This piece ends a drone's detachable arm and enters a socket on the body; 600 are needed a year. With z outward from the body stub's end, the socket's face is at z = 13 mm, its bore narrows from 33.1 mm at the face to 32 mm at z = 11.5, stays so down to z = -9 and 31 mm from -10.5 to a floor at -22, and two 3 mm keys reach in to radius 14.3 from the floor to z = -4, at 45 and 135 degrees from upright, clockwise as seen from the body; sockets for the opposite rotor direction have the second key at 210 degrees and must refuse it. A hand-turned collar with a 36.5 mm lip pulls inward at z = 19, and an O-ring in that lip slides on from the arm and seals on a 36 mm neck at z = 21.7. The arm's 36 mm tube (34 bore) starts at z = 24 and has four screw holes at z = 38, at 45, 135, 225 and 315 degrees, and a keyed 24 mm connector insert has the back of its 26 mm flange at z = -6 and its 3 mm key at 270 degrees, out to radius 12.8. It carries 49 N m of bending and 4 N m of twist, outdoors, and rain must not reach the contacts.

Nearly every surface is round about one axis, so I turn it from 6061-T6 bar, mill the two outer keyways and broach the one in the bore, for the insert's key.

The spigot has two diameters, 31.94 and 30.94 mm. Each meets its bore only over about the last 8 mm of travel, so the plug does not wedge on the way in. A 39.5 mm flange, 6 mm thick, is gripped between the socket's face and the collar's lip. The 33.7 mm tail goes 34 mm into the arm, with room for adhesive and four M2.5 screw holes.

An O-ring groove, 29.6 mm across, seals the contacts. It is a thin section: 49,000 / 1,446 mm3 = 34 MPa.

The first keyway is 3.06 mm wide and holds the arm upright, at about 26 MPa on the key's flank. The second is 3.4 mm wide, since it only has to tell the two directions apart. Both flare to 6 mm at the tip to find their keys.

CAD program (CadQuery, mm):

```python
"""Plug. For the arms whose rotors turn anticlockwise. z runs outward from the end of the stub, x points up, and angles run from x toward y."""

import math
import cadquery as cq


def sin(degrees):
    return math.sin(math.radians(degrees))


def cos(degrees):
    return math.cos(math.radians(degrees))


SLEEVE_PLAY = 0.3
SPIGOT_D, TIP_D, SPIGOT_PLAY, SPIGOT_TIP = 32, 31, 0.06, -19  # H8/e7, anodised and greased, in two steps, which meet their bores only over the last 8
SPIGOT_STEP = 3
TAPER_L = 1.5
SOCKET_FACE = 13
SEAL_Z = 8
SEAL_GROOVE_D = 29.6
SEAL_GROOVE_W = 2
BRAKE_RAMP, BRAKE_RAMP_ANGLE = 0.5, 20  # ISO 3601-2 lead-in, deeper than the squeeze of 0.35: the collar's ring rides up it onto the plug
FLANGE_D, FLANGE_END, ARM_ROOT, PLUG_TAIL, PLUG_BORE = 39.5, 19, 24, 58, 29.5
PLUG_END_BORE, PLUG_FLARE = 31.7, (42, 46)  # the tail is thin beyond its screws
KEY_W = 3
KEYWAY_W, KEYWAY_R, KEYWAY_END, KEYWAY_MOUTH = (3.06, 3.4), 14.1, -4.5, (6, 4)  # the first key sets the rotor upright; the second only tells the hands apart
KEY_ANGLES = ((45, 135), (45, 210))  # anticlockwise and clockwise drives: neither goes into the other's stub
ARM_SCREW_Z = 38
DIAGONALS = (45, 135, 225, 315)
INSERT_D = 24
INSERT_FLANGE_D = 26
INSERT_SEAT = -6
INSERT_KEY_W, INSERT_KEY_R = 3, 12.9
LEAD_IN = 0.5
ARM_D = 36
ARM_WALL = 1


def revolved(points):
    """A closed outline of (radius, z) points, revolved about z."""
    return cq.Workplane("XZ").polyline(points).close().revolve(360, (0, 0, 0), (0, 1, 0))


PLUG_TAIL_D = ARM_D - 2 * ARM_WALL - SLEEVE_PLAY
SPIGOT_R, TIP_R = (SPIGOT_D - SPIGOT_PLAY) / 2, (TIP_D - SPIGOT_PLAY) / 2
SPIGOT_OUTSIDE = [(TIP_R - LEAD_IN, SPIGOT_TIP), (TIP_R, SPIGOT_TIP + TAPER_L), (TIP_R, SPIGOT_STEP - TAPER_L), (SPIGOT_R, SPIGOT_STEP), (SPIGOT_R, SOCKET_FACE)]
SPIGOT_INSIDE = [(INSERT_FLANGE_D / 2 + LEAD_IN, SPIGOT_TIP), (INSERT_FLANGE_D / 2, SPIGOT_TIP + LEAD_IN), (INSERT_FLANGE_D / 2, INSERT_SEAT), (INSERT_D / 2, INSERT_SEAT)]
PLUG_NECK = [(ARM_D / 2, FLANGE_END), (ARM_D / 2, ARM_ROOT - BRAKE_RAMP * cos(BRAKE_RAMP_ANGLE) / sin(BRAKE_RAMP_ANGLE)), (ARM_D / 2 - BRAKE_RAMP, ARM_ROOT)]
PLUG_INSIDE = [(PLUG_END_BORE / 2, PLUG_TAIL), (PLUG_END_BORE / 2, PLUG_FLARE[1]), (PLUG_BORE / 2, PLUG_FLARE[0]), (PLUG_BORE / 2, SOCKET_FACE + 3), (INSERT_D / 2, SOCKET_FACE - 1)]
SEAL_GROOVE = (SEAL_Z - SEAL_GROOVE_W / 2, SEAL_Z + SEAL_GROOVE_W / 2)


def along_key(radius, angle):
    """The workplane that touches the coupling at that radius, with its x along the axis."""
    return cq.Workplane(cq.Plane((radius * cos(angle), radius * sin(angle), 0), (0, 0, 1), (cos(angle), sin(angle), 0)))


hand = 0

tail = PLUG_TAIL_D / 2
# the keyway of the connector insert lies toward -y
keyway = cq.Workplane("XY").center(0, -INSERT_KEY_R / 2).rect(INSERT_KEY_W, INSERT_KEY_R).extrude(ARM_ROOT, both=True)

plug = (
    revolved([
        *SPIGOT_OUTSIDE, (FLANGE_D / 2, SOCKET_FACE), (FLANGE_D / 2, FLANGE_END), *PLUG_NECK, (tail, ARM_ROOT),
        (tail, PLUG_TAIL - LEAD_IN), (tail - LEAD_IN, PLUG_TAIL), *PLUG_INSIDE, *SPIGOT_INSIDE[::-1]])
    .cut(revolved([(r, z) for r, zs in ((SEAL_GROOVE_D / 2, SEAL_GROOVE), (SPIGOT_D, SEAL_GROOVE[::-1])) for z in zs]))
    .cut(keyway)
)

for angle, width in zip(KEY_ANGLES[hand], KEYWAY_W):  # each keyway has a flared mouth, which finds its key
    slot = along_key(KEYWAY_R, angle).center(SPIGOT_TIP, 0).slot2D(2 * (KEYWAY_END - SPIGOT_TIP) + width, width).extrude(KEY_W)
    mouth = (
        along_key(KEYWAY_R, angle)
        .polyline([
            (SPIGOT_TIP, -KEYWAY_MOUTH[0] / 2), (SPIGOT_TIP + KEYWAY_MOUTH[1], -width / 2),
            (SPIGOT_TIP + KEYWAY_MOUTH[1], width / 2), (SPIGOT_TIP, KEYWAY_MOUTH[0] / 2)])
        .close()
        .extrude(KEY_W)
    )
    plug = plug.cut(slot).cut(mouth)

for angle in DIAGONALS:
    plug = plug.cut(along_key(tail, angle).center(ARM_SCREW_Z, 0).circle(2.5 / 2).extrude(-tail / 2))

result = plug
```
